Design the part that holds the motor in our large robot joint and lines it up with the gear. Datum: the ledge in the joint's housing on which the part rests; plus is toward the motor.

On the minus side, in a 170 mm housing bore, the gear's rim is clamped against the part at -7 mm. The gear has a 132 mm centring bore, 3.2 mm deep. Twelve M6 screws on a 158 mm circle run from the gear into the ledge, and two M3 between them keep gear and motor together on the bench. On the plus side the housing is open to 144 mm.

The stator is 128 mm across, from 8 to 46 mm, with windings 6.5 mm beyond each end and leads leaving at the plus end, 15 mm wide. A cover with a 128 mm pilot and three M3 studs closes it at 62 mm. A 50 x 62 x 5 shaft seal keeps the gear's grease out. Brake stops put 900 N m through the clamped rim. 1,000 a year.

Gear, seal, stator and cover must share one axis, so a single turned part in 6061 holds them all. Aluminium also leads the stator's heat out to the housing.

A flange 7 mm thick rests on the ledge, and a pilot of 131.9 mm enters the gear. The twelve M6 pass through the flange and squeeze gear rim and flange together. Friction takes the torque: 900 / (12 x 0.079 x 0.15) = 6.3 kN a screw, well within a class 12.9 M6. Two M3 threads take the bench screws.

The barrel is 143 mm outside, 0.5 mm clear of the housing all round, with a wall of 7.5 mm. The stator is bonded into a 128.05 mm bore against a step at 8 mm, which fixes its place along the axis and leaves room for the windings. The seal presses into a pocket in the flange. A slot 16 mm wide, open toward the cover, lets the leads out. Three M3 threads in the barrel's end take the cover's studs.

The model, in FreeCAD:

```python
"""Large motor carrier. z = 0 is at the joint's output coupling, so the housing's ledge lies at z = 57; +z is toward the motor."""

import math
import FreeCAD as App
import Part
from FreeCAD import Vector

gear_z = 10  # strain wave gear
gear_len = 36
gear_r = 85
race_r = 65
hat_t = 4
gear_screw = (6, 50)
gear_screw_r = 79
flange_t = 7  # motor carrier
carrier_r = 71.5
stator_r = 64  # frameless motor
stack = 38
winding = 6.5
lead_slot = 16
seal = (50, 62, 5)
star_t = 2.5  # pin brake
spring_h = 2
nut_h = 5

GEAR_SCREWS, GEAR_SCREW_START, KEEPER_ANGLES = 12, 15, (90, 270)
SEAT_PLAY = 0.03
WASHER_T = 1
POSTS = 3
POST_START = 60
CLEAR = {2.5: 2.9, 3: 3.4, 4: 4.5, 5: 5.5, 6: 6.6, 8: 9, 10: 11}
PITCH = {2.5: 0.45, 3: 0.5, 4: 0.7, 5: 0.8, 6: 1, 8: 1.25, 10: 1.5}

# heights stacked up from the output coupling
hat_z = gear_z + gear_len
carrier_z = hat_z + hat_t
seat_z = carrier_z + flange_t
seal_z = seat_z - min(seal[2], flange_t - 1)
stack_z = seat_z + 1.5 + winding
hub_z = stack_z + stack + 3.5
star_z = hub_z + spring_h + 2 * WASHER_T
nut_z = star_z + star_t + 2 * WASHER_T
rear_z = nut_z + nut_h + 1
shield_z = rear_z - 2
pilot_z = hat_z + 1.2
post_r = carrier_r - 3.75
lead_floor = stack_z + stack + 0.5


def polar(r, angle):
    return r * math.cos(math.radians(angle)), r * math.sin(math.radians(angle))


def circle_of(r, count, start=0):
    return [polar(r, start + 360 * k / count) for k in range(count)]


def section(*corners):
    """Half a section through (radius, z). A third number chamfers that corner."""
    points = []
    for k, (r, z, *edge) in enumerate(corners):
        here = Vector(r, 0, z)
        if edge:
            for other in (corners[k - 1], corners[(k + 1) % len(corners)]):
                along = Vector(other[0], 0, other[1]) - here
                along.normalize()
                points.append(here + along * edge[0])
        else:
            points.append(here)
    return Part.Face(Part.makePolygon(points + [points[0]]))


def drill(shape, z, points, d, depth):
    """Holes down from a height."""
    return shape.cut([Part.makeCylinder(d / 2, depth, Vector(x, y, z - depth)) for x, y in points])


def tap_drill(d):
    return round(d - PITCH[d], 1)


def tap(shape, z, points, d, depth):
    """Blind threads, drilled two pitches deeper."""
    shape = drill(shape, z, points, d, depth)
    return drill(shape, z, points, tap_drill(d), depth + 2 * PITCH[d])


gear_screws = circle_of(gear_screw_r, GEAR_SCREWS, GEAR_SCREW_START)
keepers = [polar(gear_screw_r, a) for a in KEEPER_ANGLES]
posts = circle_of(post_r, POSTS, POST_START)

seat, seal_r, lip = stator_r + 0.025, seal[1] / 2, seal[0] / 2 + 1
pilot = race_r + 1 - SEAT_PLAY  # centres the gear on the motor

carrier = section(
    (lip, pilot_z), (pilot, pilot_z, 0.3), (pilot, carrier_z),
    (gear_r - 0.08, carrier_z), (gear_r - 0.08, seat_z, 0.6), (carrier_r, seat_z), (carrier_r, shield_z, 0.5),
    (seat, shield_z, 0.5), (seat, stack_z), (seat - 1.2, stack_z), (seat - 1.2, seat_z), (seal_r, seat_z, 0.4),
    (seal_r, seal_z), (lip, seal_z),
).revolve(Vector(0, 0, 0), Vector(0, 0, 1), 360)

carrier = drill(carrier, seat_z, gear_screws, CLEAR[gear_screw[0]], flange_t)
carrier = drill(carrier, seat_z, keepers, 3, flange_t)
carrier = tap(carrier, shield_z, posts, 3, 7)

# the motor's leads leave here
carrier = carrier.cut(Part.makeBox(lead_slot, 20, shield_z, Vector(-lead_slot / 2, carrier_r - 10, lead_floor)))

result = carrier
Part.show(result)
```
